This layer of a wardrobe door holds the hinges and the handle. A 4 mm panel of the same outline is pressed on its front.

- The finished door is 308.5 x 1,610 mm, at most 16 mm thick. Measure from its hinge edge and mid height.
- Hinge cups are 35 mm across and 11.5 deep, centred 20.5 mm in, at 250 and 640 mm above and below the middle.
- Each cup has two 3.5 x 13 mm screws, 26.5 mm in and 48 apart.
- The handle's M4 screws pass through the door 287.5 mm in, 64 above and below the middle.
- The handle is tugged at its middle with 200 N, or 100 N a screw.
- Boards over 1,250 mm long are drilled in a jig, and the drills are pointed.
- One part should serve left and right doors: 6,000 a year.

A pointed 35 mm drill can't leave a flat floor for a hinge cup. An ordinary point is 10.5 mm long, more than the wood left under the cup. So the four bores go right through, and the front panel becomes their floor.

That sets the thickness. A core of 12 mm gives the 11.5 mm cup half a millimetre to spare, and with the front panel the door comes to 16.

I choose MDF because it is even all through: it saws and bores cleanly and stays flat over this length. The screws' pilot holes, 2.5 mm across, also go through, so the jig needs no depth stops. The handle's holes are 4.5 mm for M4.

The outline is 307.5 x 1,609 mm, which leaves 0.5 mm all round for an edge band that also hides the joint between the layers. Every hole has its twin across mid height, so the door turned upside down fits the other side.

The model, in CadQuery:

```python
"""Door core."""

import cadquery as cq

WIDTH = 620
HEIGHT = 1700
BAND = 0.5  # edge band on the cut edges that show; sizes hold over it
PLINTH_TOP = 90
DOOR_GAP = 3
DOOR_W, DOOR_H = (WIDTH - DOOR_GAP) / 2, HEIGHT - PLINTH_TOP
CORE_T = 12  # so the cup bores pass through a core, a face pressed on in the factory floors them, and the band covers the joint
HINGES = (-640, -250, 250, 640)  # from mid height; the wardrobe has a drawer behind its doors, and a driver reaches the lowest hinge over the open drawer's side
HANDLE_CENTRES = 128
HANDLE_FROM_EDGE = 21
CUP_D = 35
CUP_X = 20.5
CUP_SCREWS = 48
CUP_SCREW_OFFSET = 6
PILOT_35 = (1.25, 13)
CLEAR_R = 2.25
CUP_SCREW_SPOTS = [(CUP_X + CUP_SCREW_OFFSET, z + s * CUP_SCREWS / 2) for z in HINGES for s in (-1, 1)]
HANDLE_SPOTS = [(DOOR_W - HANDLE_FROM_EDGE, s * HANDLE_CENTRES / 2) for s in (-1, 1)]


def door_layer(thickness):
    """Symmetric about mid height, so that the right door is the left one upside down."""
    return (
        cq.Workplane("XY")
        .moveTo(DOOR_W / 2, 0)
        .rect(DOOR_W - 2 * BAND, DOOR_H - 2 * BAND)
        .extrude(-thickness)
        .faces(">Z")
        .workplane(origin=(0, 0, 0))
        .pushPoints(HANDLE_SPOTS)
        .hole(2 * CLEAR_R)
    )


core = (
    door_layer(CORE_T)
    .faces(">Z")
    .workplane(origin=(0, 0, 0))
    .pushPoints([(CUP_X, z) for z in HINGES])
    .hole(CUP_D)
    .pushPoints(CUP_SCREW_SPOTS)
    .hole(2 * PILOT_35[0])
)

result = core
```
